- Pivot between a scissor arm and the lifting plate above it.
- The arm's end turns on the pin in a lined bush of 14 mm bore.
- On both sides of the arm the pin rests in reamed 14 mm holes. These two supports are 22.4 mm apart, and their outer faces are 56 mm apart.
- A cap lies against each outer face. Its two M3 countersunk screws are 7 mm apart, even about the axis.
- Load: up to 392 N across the pin, at the arm.
- The arm swings through 32 degrees at each lift, without grease.
- Two a robot, so 3,000 a year.

The bush sets the diameter, and strength follows easily. With 392 N in the middle of 22.4 mm, the bending moment is 2,200 Nmm and the stress 2,200 / 266 = 8 MPa. What matters is a smooth, hard-wearing surface for a dry bush. I take bright bar of 42CrMo4 and grind it to 13.95 mm, which leaves 0.05 mm of play.

The pin is plain from end to end and 56 mm long, flush with both outer faces. It can go in from either side, and the caps do the holding. A head would save one cap but would need thicker bar and more turning.

Each end has two M3 threads, 8 mm long in holes 9 mm deep. They end inside the supports, which are 16.8 mm thick, so the part of the pin that bends is solid. Half-millimetre chamfers lead it through the bush without scraping the lining.

CAD program (CadQuery, mm):

```python
"""Clevis pin."""

import cadquery as cq

ROD_D = 14
PLAY = 0.05
CAP_PITCH = 7
CLEVIS_W = 56
PITCH = {3: 0.5, 4: 0.7, 5: 0.8, 6: 1, 8: 1.25}


def tapped(body, face, points, size, thread):
    """A tapped hole: the drill goes two pitches deeper than the thread."""
    return (
        body.faces(face)
        .workplane(origin=(0, 0, 0))
        .pushPoints(points)
        .cboreHole(round(size - PITCH[size], 2), size, thread, thread + 2 * PITCH[size])
    )


CAP_SCREWS = [(0, s * CAP_PITCH / 2) for s in (1, -1)]


def capped_rod(d, length):
    rod = cq.Workplane("XY").circle((d - PLAY) / 2).extrude(length).faces("|Z").edges().chamfer(0.5)
    for face in ("<Z", ">Z"):
        rod = tapped(rod, face, CAP_SCREWS, 3, 8)
    return rod


result = capped_rod(ROD_D, CLEVIS_W)
```
